An 8.6 kg battery, 160 mm long, 230 wide and 200 high, slides into a robot from behind, and this part keeps it there. Take the foot of its rear face as datum. The tray under it has a slot 26 mm wide and 3 mm long, centred 3 mm behind that face and 70 mm left of the middle. Above, a steel tab faces rearward, 51 mm ahead of the datum, with two M4 threads 22 mm apart at a height of 238 mm, centred 70 mm left of the middle like the slot. The deck ahead of the tab has its underside at 219 mm. Foam strips 3 mm thick, squeezed to 2, lie between clamp and battery. The battery's handle and plug keep within 45 mm of the middle. Hard braking in reverse pushes it back with 20 N. A technician works from behind, where at least 15 mm are free between the battery and the closed cover, out to 100 mm from the middle. One per robot, 400 a year.

I want one piece that hooks in below and is screwed above, with both screws facing the technician. A strip of 2 mm steel, 40 mm wide, does it with two bends. It rises behind the battery, crosses 2 mm above its top, and turns up against the tab. Kept between 50 and 90 mm from the middle, it clears handle and plug.

A tongue 24 mm wide and 8 long drops into the tray's slot, and the strip's shoulders stay 1 mm above the tray, so the foam and not the tray sets the pressure. One strip presses the battery forward, the other down. At 20 N strength is no issue; the 2 mm gives stiffness. The two 4.5 mm holes leave some play for the tray's and deck's tolerances. S235 is laser-cut, folded at an inside radius of 2 mm and zinc plated.

The part in CadQuery (millimetres):

```python
"""Battery clamp. Hooked in the tray and screwed to the top deck, it presses the battery forward and down through two foam strips.

x points forward, y left and z up. The foot of the battery's rear face lies at x = -212, z = 131;
y = 0 is the strip's own middle, 70 mm left of the robot's."""

import cadquery as cq

CLEAR = {3: 3.4, 4: 4.5, 5: 5.5, 6: 6.6, 8: 9}
DECK_T = 3
DECK_BACK = -155
BATTERY_X, BATTERY_Z, BATTERY = -132, 131, (160, 230, 200)  # its middle, its underside, and its length, width and height
BATTERY_BACK = BATTERY_X - BATTERY[0] / 2
BATTERY_TOP = BATTERY_Z + BATTERY[2]
TRAY_T = 2
CLAMP_WIDE, CLAMP_TONGUE, CLAMP_TOP, CLAMP_SCREW_Z, CLAMP_PITCH = 40, (24, 8), 378, 369, 22
FOAM_SQUEEZED = 2
CLAMP_X, DECK_TAB_X = BATTERY_BACK - FOAM_SQUEEZED - TRAY_T / 2, DECK_BACK - 2 * DECK_T

# The strip's faces: back and front of the upright, under and upper side of the top, back of the deck tab
BACK, FRONT = CLAMP_X - TRAY_T / 2, CLAMP_X + TRAY_T / 2
UNDER = BATTERY_TOP + FOAM_SQUEEZED
UPPER = UNDER + TRAY_T
TAB_BACK = DECK_TAB_X - TRAY_T
FOOT = BATTERY_Z + 1


def bend(x, z):
    """Selects the edge across the strip at a corner of its section."""
    return cq.selectors.NearestToPointSelector((x, 0, z))


result = (
    cq.Workplane("XZ")
    .polyline([(BACK, FOOT), (BACK, UPPER), (TAB_BACK, UPPER), (TAB_BACK, CLAMP_TOP),
               (DECK_TAB_X, CLAMP_TOP), (DECK_TAB_X, UNDER), (FRONT, UNDER), (FRONT, FOOT)])
    .close()
    .extrude(CLAMP_WIDE / 2, both=True)
    # inside and outside of the bends
    .edges(bend(FRONT, UNDER) + bend(TAB_BACK, UPPER)).fillet(TRAY_T)
    .edges(bend(BACK, UPPER) + bend(DECK_TAB_X, UNDER)).fillet(2 * TRAY_T)
)

tongue = (
    cq.Workplane("XY", origin=(CLAMP_X, 0, FOOT))
    .rect(TRAY_T, CLAMP_TONGUE[0])
    .extrude(-CLAMP_TONGUE[1])
)
screw_holes = (
    cq.Workplane("YZ", origin=(DECK_TAB_X, 0, CLAMP_SCREW_Z))
    .pushPoints([(way * CLAMP_PITCH / 2, 0) for way in (1, -1)])
    .circle(CLEAR[4] / 2)
    .extrude(-TRAY_T)
)

result = result.union(tongue).cut(screw_holes)
```
